- Keeps a pivot pin from sliding out of a toy's plywood joint.
- Pin: nickel-plated steel, 2 mm, with a 0.3 mm chamfer at its end. At least 9.7 mm of it is free for the collar.
- The collar faces a plywood plate with a 2.2 mm hole. The pin can turn in it, so the collar is set 0.3 mm away and must stay where it is put.
- Load: only the light sideways rubbing of the plates, and handling.
- Small fingers push it on and pull it off again, without tools, perhaps many times.
- Water gets on it.
- Needed: 450,000 a year, at the lowest cost.

A soft plastic that stretches over the pin needs no thread or catch, and takes being pulled off again. LDPE does this, and the number pays for a mould.

The bore is 1.8 mm, 0.2 mm under the pin, but only over the last 2 mm. Gripping along the whole length would make it hard for a child to push on. The rest is a free guide, 2.4 mm at the mouth and 2.3 mm further in, followed by a short cone that leads the pin into the grip. I expect it to slide at about 20 N, to be tested.

A flange 7 mm across and 1.5 mm thick gives fingers an edge to pull. Next to the wood it would lie only 0.3 mm off, so no fingertip would get behind it, and wet fingers would slip off the tapered outside. So a 4.6 mm boss faces the wood, with the bore's 2.4 mm mouth in its end. The flange stands 3.3 mm off, and fingertips can pull on its back; the grip lies mostly inside the flange, which is stiffer, so the 20 N must be tested on this form. The boss's end is flat out to 3.6 mm across, which is enough around the 2.2 mm hole for light rubbing; the collar is 4.5 mm long in all. The outside has 2° of draft from the flange's outer face, where the mould parts, and the other edges are rounded by 0.4 mm.

CAD program (CadQuery, mm):

```python
"""Collar. A moulded push-on collar; its boss, at z = 0, faces the wood, so that fingers can pull on the back of its flange."""

import math
import cadquery as cq

PIN_D = 2
COLLAR_D, COLLAR_FLANGE, COLLAR_BOSS_D, COLLAR_L = 7, 1.5, 4.6, 4.5
COLLAR_EDGE, COLLAR_DRAFT = 0.4, 2
COLLAR_BORE, COLLAR_GRIP_L = 1.8, 2  # grips the pin by 0.2 in its flanged end only, and slides at about 20 N
COLLAR_MOUTH, COLLAR_LEAD = 2.3, 0.7  # the free bore that guides it on to the pin, and the length of the cone from there

slope = math.tan(math.radians(COLLAR_DRAFT))
flange_r, boss_r = COLLAR_D / 2 - slope * COLLAR_FLANGE, COLLAR_BOSS_D / 2 - slope * (COLLAR_L - COLLAR_FLANGE)
guide = COLLAR_L - COLLAR_GRIP_L - COLLAR_LEAD
section = [
    (COLLAR_MOUTH / 2 + slope * guide, 0),
    (boss_r, 0),
    (COLLAR_BOSS_D / 2, COLLAR_L - COLLAR_FLANGE),
    (flange_r, COLLAR_L - COLLAR_FLANGE),
    (COLLAR_D / 2, COLLAR_L),
    (COLLAR_BORE / 2, COLLAR_L),
    (COLLAR_BORE / 2, guide + COLLAR_LEAD),
    (COLLAR_MOUTH / 2, guide),
]
collar = (
    cq.Workplane("XZ")
    .polyline(section)
    .close()
    .revolve(360, (0, 0, 0), (0, 1, 0))
    .edges("%CIRCLE")
    .filter(lambda e: e.radius() > PIN_D and e.Center().z < COLLAR_L - COLLAR_EDGE)
    .fillet(COLLAR_EDGE)
)

result = collar
```
